- Turned to set a value and pressed to start or stop, on the sloped panel of a lab instrument.
- Datum: the panel's surface, on the shaft's axis.
- Shaft: 6 mm across with a flat that leaves 4.5 mm. It ends 13.5 mm above the panel, and the flat runs 10 mm down from the end. The bush round it stands 1 mm above the panel.
- Detents: 20 a turn, 12 N mm. Press: 5 N over 0.5 mm.
- The next knob's axis is 76 mm away; a key cap, 10 mm across, lies 40 mm away.
- Goes on by hand without a screw, and must stay on.
- Used with gloves; wiped with 70% ethanol.
- 1,200 a year, and more for sister models.

Gloved fingers want a large knob, and there is room: 36.5 mm across at the bottom, 32.5 at the top and 14 mm high. At 18 mm radius the detent takes only 12 / 18 = 0.7 N. The lower edge stays 1.5 mm above the panel, so a full press leaves 1 mm.

It is a hollow moulding in acetal (POM) with 2 mm walls, since a solid one would sink. The cone doubles as draft.

Inside hangs a sleeve, 6 mm long with 1.1 mm walls. Its socket is 0.12 mm smaller than the shaft, and a 1.4 mm slit opposite the flat lets it spring open. That holds the knob on without a screw. The shaft's end meets the knob's ceiling, so a press goes straight into the shaft. The sleeve's root is rounded 0.5 mm where it would crack first.

The root also decides the material. The slit stops 1 mm below the ceiling, and the closed ring above it stays stretched by 0.12 / 5.88 = 2%. That is about where ABS yields, and ABS under such strain cracks if ethanol gets at it, so an ABS knob could split and come off. Acetal yields at a far higher strain and stands ethanol. The mould is cut for its shrinkage of about 2%.

The model, in OpenSCAD:

```openscad
// Control knob, moulded in acetal. A thin split sleeve springs onto the encoder's flatted shaft.
// z = 0 is the knob's lower edge, 1.5 mm above the panel

$fn = 192;

DRAFT = 1;
KNOB_D = 36.5;
KNOB_TOP_D = 32.5;
KNOB_H = 14;
KNOB_WALL = 2;
SLEEVE_L = 6;
SLEEVE_WALL = 1.1;
SLEEVE_GRIP = 0.12;
SLEEVE_SLIT = 1.4;
ENCODER_SHAFT_D = 6;
ENCODER_FLAT = 4.5;

ceiling = KNOB_H - KNOB_WALL;
eps = 0.001;

// Section of a shaft with a flat toward +x.
module flatted(d, across) {
    difference() {
        circle(d = d);
        translate([across - d / 2, -d]) square(2 * d);
    }
}

module socket() {
    flatted(ENCODER_SHAFT_D - SLEEVE_GRIP, ENCODER_FLAT - SLEEVE_GRIP);
}

// Cone standing on z = 0, its top edge rounded to radius r.
module rounded_cone(r1, r2, h, r) {
    lean = atan((r1 - r2) / h);
    cx = r1 - (h - r) * tan(lean) - r / cos(lean);
    steps = 16;
    rotate_extrude()
        polygon(concat(
            [[0, 0], [r1, 0]],
            [for (i = [0 : steps])
                let (a = lean + (90 - lean) * i / steps)
                [cx + r * cos(a), h - r + r * sin(a)]],
            [[0, h]]
        ));
}

module shell() {
    cavity_r = KNOB_D / 2 - KNOB_WALL;
    cavity_top_r = KNOB_TOP_D / 2 - KNOB_WALL + 0.3;
    difference() {
        rounded_cone(KNOB_D / 2, KNOB_TOP_D / 2, KNOB_H, 1);
        translate([0, 0, KNOB_H - 0.2])
            cylinder(r = KNOB_TOP_D / 2 - 1.5, h = 0.2 + eps);
        translate([0, 0, -eps])
            rounded_cone(cavity_r + eps * (cavity_r - cavity_top_r) / ceiling,
                         cavity_top_r, ceiling + eps, KNOB_WALL / 2);
    }
}

// Tapered outside of the sleeve, flared into the ceiling by a fillet.
module sleeve_body() {
    taper = 0.6 * DRAFT;
    r = KNOB_WALL / 4;
    cx = SLEEVE_WALL - r * tan(taper) + r / cos(taper);
    steps = 10;
    // [wall thickness, z] from the free end up to the ceiling
    layers = concat(
        [[SLEEVE_WALL - SLEEVE_L * tan(taper), ceiling - SLEEVE_L]],
        [for (i = [0 : steps])
            let (a = 180 - taper - (90 - taper) * i / steps)
            [cx + r * cos(a), ceiling - r + r * sin(a)]]
    );
    for (i = [0 : len(layers) - 2])
        hull()
            for (layer = [layers[i], layers[i + 1]])
                translate([0, 0, layer[1]])
                    linear_extrude(eps)
                        offset(r = layer[0]) socket();
}

module slit() {
    top = ceiling - 1;
    w = SLEEVE_SLIT / 2;
    w_top = w - SLEEVE_L * tan(DRAFT);
    translate([-ENCODER_SHAFT_D, 0, 0])
        rotate([90, 0, 90])
            linear_extrude(ENCODER_SHAFT_D)
                polygon([[-w, top - SLEEVE_L], [w, top - SLEEVE_L],
                         [w_top, top], [-w_top, top]]);
}

module sleeve() {
    difference() {
        sleeve_body();
        translate([0, 0, ceiling - KNOB_H])
            linear_extrude(KNOB_H + 1) socket();
        slit();
    }
}

union() {
    shell();
    sleeve();
}
```
